An encoder rides on the end of a motor shaft. Its body must not turn, or the position reading shifts, yet it has to follow the shaft: about 0.3 mm lengthwise as the motor warms, and a little sideways. Design the link between the body and the motor's end piece.

From the shaft axis:
- End piece: a flat face with a 68 mm hole in it and M4 threads at (±46, 0).
- Encoder: 50 mm across, lying on the link's rear face, with M3 threads at (0, ±19). Its shaft is 16 mm across and passes through.
- The gap between face and encoder is only the link's own thickness, at most 1 mm.

It works at around 100 °C for 20,000 hours. 1,200 a year.

A flat spring does this without play or wear. Hard 301 strip, 0.5 mm thick, keeps its spring at 100 °C, and laser cutting needs no tool at this volume.

The plate is a 66 mm disc with two ears for the M4 screws. Two arc slots, 6.4 mm wide and 150 degrees long, separate a middle disc from a ring only 1.8 mm wide. The ears hold the ring at left and right, and the ring holds the middle at top and bottom, close to the encoder's screws. Each load path is thus a quarter of the ring, which bends easily lengthwise. Turning pulls along the ring, where it is stiff. So does a sideways push: with the free part of each quarter taken as a clamped arc of 64 degrees, the plate resists with about 1,100 N per mm. It follows a run-out of 0.02 mm, but puts some 20 N on the encoder's bearings, which must be checked against what the encoder's maker allows. The M4 screws are tightened last, with the encoder already fixed on its shaft, so that their 4.5 mm holes take up any standing offset.

At 66 mm the disc stays inside the 68 mm hole, so the ring can move forward freely. The 20 mm bore clears the encoder's shaft by 2 mm all round.

The part in FreeCAD (millimetres):

```python
"""Spring plate. Sits unstressed, stiff against turning and sideways, soft along the axis: the narrow outer ring joins the ears to the middle crosswise."""

import math
import FreeCAD as App
import Part
from FreeCAD import Vector

ENCODER_SCREW_R = 19
SPRING_T, SPRING_D, SPRING_BORE, SPRING_EAR, SPRING_EAR_W = 0.5, 66, 20, 46, 12
SPRING_SLOT_R, SPRING_SLOT_W, SPRING_SLOT_ARC = 28, 6.4, 150


def hole(x, y, d):
    return Part.makeCylinder(d / 2, SPRING_T + 2, Vector(x, y, -1))


r = SPRING_EAR_W / 2
ears = Part.Wire([
    Part.LineSegment(Vector(-SPRING_EAR, -r, 0), Vector(SPRING_EAR, -r, 0)).toShape(),
    Part.Arc(Vector(SPRING_EAR, -r, 0), Vector(SPRING_EAR + r, 0, 0), Vector(SPRING_EAR, r, 0)).toShape(),
    Part.LineSegment(Vector(SPRING_EAR, r, 0), Vector(-SPRING_EAR, r, 0)).toShape(),
    Part.Arc(Vector(-SPRING_EAR, r, 0), Vector(-SPRING_EAR - r, 0, 0), Vector(-SPRING_EAR, -r, 0)).toShape(),
])
blank = Part.makeCylinder(SPRING_D / 2, SPRING_T)
blank = blank.fuse(Part.Face(ears).extrude(Vector(0, 0, SPRING_T))).removeSplitter()
corners = [
    e for e in blank.Edges
    if isinstance(e.Curve, (Part.Line, Part.LineSegment))
    and e.BoundBox.ZLength > SPRING_T / 2
    and abs(math.hypot(e.CenterOfMass.x, e.CenterOfMass.y) - SPRING_D / 2) < 0.01
]
blank = blank.makeFillet(3, corners)

# Arc slot with round ends, symmetric about the X axis
half = math.radians(SPRING_SLOT_ARC / 2)
c, s = math.cos(half), math.sin(half)
w = SPRING_SLOT_W / 2
ri, ro = SPRING_SLOT_R - w, SPRING_SLOT_R + w
tip_x, tip_y = SPRING_SLOT_R * c - w * s, SPRING_SLOT_R * s + w * c
outline = Part.Wire([
    Part.Arc(Vector(ro * c, -ro * s, -1), Vector(ro, 0, -1), Vector(ro * c, ro * s, -1)).toShape(),
    Part.Arc(Vector(ro * c, ro * s, -1), Vector(tip_x, tip_y, -1), Vector(ri * c, ri * s, -1)).toShape(),
    Part.Arc(Vector(ri * c, ri * s, -1), Vector(ri, 0, -1), Vector(ri * c, -ri * s, -1)).toShape(),
    Part.Arc(Vector(ri * c, -ri * s, -1), Vector(tip_x, -tip_y, -1), Vector(ro * c, -ro * s, -1)).toShape(),
])
slot = Part.Face(outline).extrude(Vector(0, 0, SPRING_T + 2))

plate = blank.cut([
    hole(0, 0, SPRING_BORE),
    slot,
    slot.rotated(Vector(0, 0, 0), Vector(0, 0, 1), 180),
    hole(SPRING_EAR, 0, 4.5),
    hole(-SPRING_EAR, 0, 4.5),
    hole(0, ENCODER_SCREW_R, 3.4),
    hole(0, -ENCODER_SCREW_R, 3.4),
])

result = plate.removeSplitter()
Part.show(result)
```
